Someone will lean on the door lever with 20 N m, and the latch must not feel it. This part limits the lever's clockwise turn to about 40 degrees and passes that torque into the zinc base.

Angles run anticlockwise from the right, seen from the front, and heights from the door face. The lever's Ø16 zinc spigot has four keyways, 3.2 mm wide, at 0, 90, 180 and 270° at rest, with floors at r 5.5. The base has a seat of Ø30.7 with its ceiling at 5.1 mm, open inside Ø28 for the spring, and two pockets out to r 21.8, spanning 191–259° and 281–349°, with 1.5° of draft. Below you is a wave washer, Ø24 outside, pressed to 0.5 mm on a circlip whose face is at 2.6 mm. A 300 N pull on the lever also passes through here to the ceiling.

Leave the spring above visible near the top. The mirrored lever, on the same base, should take the same part; 200,000 a year.

The washer and the ceiling leave exactly 2 mm, so the strength has to come from the material: C45 strip, stamped, hardened to 38 HRC, tumbled and zinc plated.

Two ears reach out to r 21.2. At about r 18.4 each takes 20,000/(2 x 18.4) = about 540 N, which the zinc flanks bear easily. Each ear fills 28° of its 68° pocket, which leaves the 40° of travel. Their sides are set in by 0.13 mm to suit the draft at the ceiling.

Inward, four 3 mm tabs enter the keyways down to r 5.7. They are the tight spot: about 710 N each on some 3.8 mm², or nearly 190 MPa on the zinc, so the keyways may bed in slightly.

The 30 mm rim turns in the seat and carries a pull to the ceiling. A notch from 45 to 100°, outside the washer, bares the spring. The ears are placed so that the plate, turned over, suits the mirrored lever.

The part in CadQuery (millimetres):

```python
"""Stop plate. As it lies at rest: the spring holds the tabs on their keyways' walls and the ears on the stops. It is turned over for the other hand. Z = 0 is its face on the washer, 3.1 mm from the door face."""

from math import cos, radians, sin, tan
import cadquery as cq

TRAVEL = 40  # degrees
DRAFT = 1.5
EAR_POCKETS = ((191, 259), (281, 349))  # degrees: the stop plate's ears swing in these, and their flanks are the stops
SPIGOT_END = 0.4
GROOVE_LAND = 1.2
KEY_W = 3.2
CLIP_T = 1
WASHER_D = 24
WASHER_H = 0.5
PLATE_D, PLATE_T = 30, 2
NOTCH = (45, 100)  # degrees: bares the spring near the top
PLATE_BORE, TAB_W, TAB_R, EAR_R = 16.7, 3, 5.7, 21.3
CLIP_Z = SPIGOT_END + GROOVE_LAND
PLATE_Z = CLIP_Z + CLIP_T + WASHER_H
LEDGE_Z = PLATE_Z + PLATE_T


def lean(depth):
    """How far a drafted wall leans over this depth."""
    return depth * tan(radians(DRAFT))


def sector(start, end, radius):
    """A slice of a disc about Z, between two angles."""
    first, middle, last = [
        (radius * cos(radians(a)), radius * sin(radians(a)))
        for a in (start, (start + end) / 2, end)
    ]
    return cq.Workplane("XY").moveTo(0, 0).lineTo(*first).threePointArc(middle, last).close()


# The full disc runs from the notch's end round to its start; in the notch only the washer's disc is left
part = cq.Workplane("XY").circle(WASHER_D / 2).extrude(PLATE_T)
part = part.union(sector(NOTCH[1], NOTCH[0] + 360, PLATE_D / 2).extrude(PLATE_T))

for start, end in EAR_POCKETS:
    ear = sector(start + TRAVEL, end, EAR_R).offset2D(-lean(LEDGE_Z)).extrude(PLATE_T)
    part = part.union(ear)

part = part.cut(cq.Workplane("XY").circle(PLATE_BORE / 2).extrude(PLATE_T))

tab = (
    cq.Workplane("XY")
    .box(PLATE_BORE / 2 - TAB_R + 1, TAB_W, PLATE_T, centered=False)
    .translate((TAB_R, -KEY_W / 2, 0))
)
for angle in (0, 90, 180, 270):
    part = part.union(tab.rotate((0, 0, 0), (0, 0, 1), angle))

result = part.edges("|Z").fillet(0.4)
```
